- Base of a robot's upper arm: joins shoulder gear to elbow and carries the belt drive between them. A shell closes it from above.
- Datum: shoulder axis, gear's output face (z 0), x towards the elbow.
- Gear: pilot 45 x 4 mm, eight M3 on a 54 mm circle, 3 mm pin at x 27.
- Fixed pulley's bearing: 37 x 7 mm, top at z 12.5.
- Elbow post at x 146: 54 mm foot on z 6, six M4 on a 42 mm circle, two 3 mm dowels at radius 21.
- Belt idlers: M4 at (81, ±22.1), seats at z 12.5.
- Two spacers, for the lines' clip and a bonding wire: M3 at (55, ±7.8), seats at z 7.5.
- An 8 mm stop pin at x 47 sticks out below and takes 1.1 kN.
- Three lines, 6 mm wide together, run under the belt into the elbow post.
- Shell: 110 mm wide, tapering to 78; ten M3 threads round its edge.
- Peak load: 34 N m at the shoulder, 760 N in the belt.
- 400 a year.

Everything that sets the belt's geometry meets here, so gear pilot, bearing seat and elbow seat belong in one piece. It is milled from 6061 plate, 12.5 mm high at its tallest.

Metal stays only where something bears on it. The skin is 3.5 mm, enough for countersunk M3 screws into the shell, which stiffens it. Round the gear and under the elbow post it is 7.5 mm. That gives the eight gear screws a counterbore and the stop pin a press fit 7 mm deep. Bosses of 12.5 mm carry the bearing and the idlers.

The elbow's foot sinks 1.5 mm into its pad, which centres it and leaves 6 mm for the M4 heads. A groove 7 mm wide, cut down to z 2.5, takes the lines below the belt and into a 24 mm pocket under the post.

With the shell off, pulleys and belt can be laid on this floor in the open. A 4 mm blind hole opposite the elbow takes a timing pin.

CAD program (CadQuery, mm):

```python
"""Arm floor."""

from math import acos, atan2, cos, degrees, hypot, radians, sin, tan
import cadquery as cq


def polar(radius, angle, centre=(0, 0)):
    return (centre[0] + radius * cos(radians(angle)), centre[1] + radius * sin(radians(angle)))


def ring(circle, count, start=0, centre=(0, 0)):
    return [polar(circle / 2, start + 360 * k / count, centre) for k in range(count)]


def both_y(*points):
    return [(x, side * y) for x, y in points for side in (1, -1)]


CLEARANCE = {2: 2.4, 2.5: 2.9, 3: 3.4, 4: 4.5, 5: 5.5, 6: 6.6, 8: 9}
COUNTERBORE = {3: 6.5, 4: 8, 5: 9.5, 6: 11, 8: 14}
SUNK_HEAD = 2.24  # ISO 10642, times the thread
DRILL_POINT = 140
PLAY = 0.06  # of a pilot in its seat
LINK = 146
GEAR_17 = dict(pilot=45, output_circle=54)
GEAR_PILOT_H, GEAR_SCREWS = 4, 8
TUBE_SLOT, COIL_BORE, LINE_Y = 7, 24, 8.4  # the lines run side by side, into a coil of radius LINE_Y at elbow and wrist
ARM_STOP_R = 47
ARM_STOP_D = 8
UPPER_R = 55
UPPER_KINK = 58
ELBOW_R = 39
UPPER_RIM = 1.3
ARM_FLOOR_T = 3.5
ARM_PAD_T = 7.5
ARM_BOSS_T = 12.5
ARM_FLOOR_SCREWS = both_y(polar(49.8, 150), (0, 49.8), (60, 49.2), (128, 37.2), polar(33.8, 50, (LINK, 0)))
UPPER_IDLER = (79, 22.1)
PULLEY_BEARING = (25, 37, 7)
RIGGING_HOLE = (-31.5, 0)
LINE_CLIP_AT, BOND_SPACER_AT = both_y((55, 7.8))
UPPER_WAY = [(71, 0), (90, 0), (114, LINE_Y), (LINK, LINE_Y)]  # the lines' groove, under the belt and between its idlers
ELBOW_FOOT_D = 54
ELBOW_FOOT_Z = 6
ELBOW_FOOT_SCREWS = ring(42, 6)
ELBOW_FOOT_DOWELS = [polar(21, 30), polar(21, 270)]
CHANNEL_H = 3.5
ECCENTRIC_THROW = 2


def tangent_point(point, centre, radius, side):
    reach = hypot(point[0] - centre[0], point[1] - centre[1])
    return polar(radius, degrees(atan2(point[1] - centre[1], point[0] - centre[0]) + side * acos(radius / reach)), centre)


def groove(points, width, bend=12):
    """A round-ended groove along a line with rounded turns, first to the left and then to the right."""
    (x0, y0), (x1, y1), (x2, y2), (x3, y3) = points
    turn = degrees(atan2(y2 - y1, x2 - x1))
    reach = bend * tan(radians(turn / 2))
    c1, c2 = (x1 - reach, y1 + bend), (x2 + reach, y2 - bend)
    half = width / 2
    tight, wide = bend - half, bend + half
    return (
        cq.Workplane("XY")
        .moveTo(x0, y0 + half)
        .lineTo(*polar(tight, -90, c1))
        .threePointArc(polar(tight, -90 + turn / 2, c1), polar(tight, -90 + turn, c1))
        .lineTo(*polar(wide, 90 + turn, c2))
        .threePointArc(polar(wide, 90 + turn / 2, c2), polar(wide, 90, c2))
        .lineTo(x3, y3 + half)
        .threePointArc((x3 + half, y3), (x3, y3 - half))
        .lineTo(*polar(tight, 90, c2))
        .threePointArc(polar(tight, 90 + turn / 2, c2), polar(tight, 90 + turn, c2))
        .lineTo(*polar(wide, -90 + turn, c1))
        .threePointArc(polar(wide, -90 + turn / 2, c1), polar(wide, -90, c1))
        .lineTo(x0, y0 - half)
        .threePointArc((x0 - half, y0), (x0, y0 + half))
        .close()
    )


def dowel_hole(size, depth):
    """A blind dowel hole, down from the origin of its workplane."""
    r, drill_r = (size + 0.02) / 2, size / 2 - 0.05
    tip = depth + 0.6 + drill_r / tan(radians(DRILL_POINT / 2))
    return [(0, 0), (r, 0), (r, -depth), (drill_r, -depth), (drill_r, -depth - 0.6), (0, -tip)]


def moved(points, by):
    return [(x + by[0], y + by[1]) for x, y in points]


ELBOW = (LINK, 0)
WING_X0, WING_X1 = UPPER_KINK + 4, LINK - 2  # between these the floor shows in the arm's sides


def floor_plate(inset=UPPER_RIM + 0.1, corner=1.6):
    """The floor inside the arm's rim, with a wing out to the arm's side on each side."""
    x, y = tangent_point((UPPER_KINK, UPPER_R), ELBOW, ELBOW_R, -1)
    slope = atan2(UPPER_R - y, x - UPPER_KINK)
    lean = degrees(slope)
    r, elbow_r = UPPER_R - inset, ELBOW_R - inset
    kink = (UPPER_KINK - inset * tan(slope / 2), r)
    tip = polar(elbow_r, 90 - lean, ELBOW)

    # the wing's inner corners are rounded, up to where they meet the arm's side
    beyond = corner - inset
    sweep = degrees(acos(beyond / corner))

    def wing_corner(x, side):
        centre = (x, UPPER_R - (x - UPPER_KINK) * tan(slope) + beyond / cos(slope))
        return [polar(corner, -90 - lean + side * sweep * k / 2, centre) for k in range(3)]

    start = wing_corner(WING_X0 + 1 - corner, 1)
    end = wing_corner(WING_X1 - 1 + corner, -1)
    return (
        cq.Workplane("XY")
        .moveTo(-r, 0)
        .threePointArc(polar(r, 135), (0, r))
        .lineTo(*kink)
        .lineTo(*start[0])
        .threePointArc(start[1], start[2])
        .lineTo(*end[2])
        .threePointArc(end[1], end[0])
        .lineTo(*tip)
        .threePointArc(polar(elbow_r, (90 - lean) / 2, ELBOW), (LINK + elbow_r, 0))
        .close()
        .extrude(ARM_FLOOR_T)
        .mirror("XZ", union=True)
    )


def idler_screws(idler):
    """One idler on each run, on an eccentric: turned opposite ways, both inwards, they tighten the belt; turned the same way they set the next link's angle."""
    return both_y((idler[0] + ECCENTRIC_THROW, idler[1]))


def make_arm_floor():
    # for gear, stop pin, spacers and elbow post
    tongue = (
        cq.Workplane("XY")
        .box(LINE_CLIP_AT[0] + 5, 2 * LINE_CLIP_AT[1] + 10, ARM_PAD_T, centered=(False, True, False))
        .edges("|Z and >X")
        .fillet(5)
    )
    pads = (
        cq.Workplane("XY")
        .circle(40)
        .extrude(ARM_PAD_T)
        .union(tongue)
        .edges("|Z")
        .edges("<X")
        .fillet(3.5)
    )
    elbow_pad = cq.Workplane("XY").pushPoints([ELBOW]).circle(ELBOW_FOOT_D / 2 + 3).extrude(ARM_PAD_T)

    # for the pulley's bearing and the idlers
    pulley_boss = cq.Workplane("XY").circle(PULLEY_BEARING[1] / 2 + 4.5).extrude(ARM_BOSS_T)
    idler_bosses = cq.Workplane("XY").pushPoints(idler_screws(UPPER_IDLER)).circle(9.5).extrude(ARM_BOSS_T)

    part = floor_plate().union(pads).union(elbow_pad).union(pulley_boss).union(idler_bosses)

    boss_top = cq.Workplane("XY", origin=(0, 0, ARM_BOSS_T))
    pad_top = cq.Workplane("XY", origin=(0, 0, ARM_PAD_T))

    part = (
        part.copyWorkplane(boss_top)
        .pushPoints([(0, 0)])
        .cboreHole(PULLEY_BEARING[1] - 3, PULLEY_BEARING[1], PULLEY_BEARING[2])
        .pushPoints(idler_screws(UPPER_IDLER))
        .hole(4)
    )
    part = (
        part.copyWorkplane(pad_top)
        .pushPoints([ELBOW])
        .hole(ELBOW_FOOT_D, ARM_PAD_T - ELBOW_FOOT_Z)
        .pushPoints([ELBOW])
        .hole(COIL_BORE, ARM_PAD_T - ELBOW_FOOT_Z + CHANNEL_H)
    )

    channel_z = ELBOW_FOOT_Z - CHANNEL_H
    part = part.cut(groove(UPPER_WAY, TUBE_SLOT).extrude(ARM_PAD_T - channel_z).translate((0, 0, channel_z)))

    part = (
        part.copyWorkplane(pad_top)
        .pushPoints(ring(GEAR_17["output_circle"], GEAR_SCREWS, 180 / GEAR_SCREWS))
        .cboreHole(CLEARANCE[3], COUNTERBORE[3], 3.3)
        .pushPoints([(GEAR_17["output_circle"] / 2, 0)])
        .hole(3 - 0.02)
        .pushPoints([LINE_CLIP_AT, BOND_SPACER_AT])
        .hole(3)
        .pushPoints(moved(ELBOW_FOOT_DOWELS, ELBOW))
        .hole(3 + 0.02)
        .pushPoints([(ARM_STOP_R, 0)])
        .hole(ARM_STOP_D - 0.02)
    )

    rigging_hole = (
        cq.Workplane("XZ", origin=(*RIGGING_HOLE, ARM_PAD_T))
        .polyline(dowel_hole(4, 4.5))
        .close()
        .revolve(360, (0, 0), (0, 1))
    )
    part = part.cut(rigging_hole)

    return (
        part.faces("<Z")
        .workplane(origin=(0, 0, 0))
        .pushPoints([(0, 0)])
        .hole(GEAR_17["pilot"] + PLAY, GEAR_PILOT_H + 0.3)
        .pushPoints(ARM_FLOOR_SCREWS)
        .cskHole(CLEARANCE[3], SUNK_HEAD * 3, 90)
        .pushPoints(moved(ELBOW_FOOT_SCREWS, ELBOW))
        .cskHole(CLEARANCE[4], SUNK_HEAD * 4, 90)
    )


result = make_arm_floor()
```
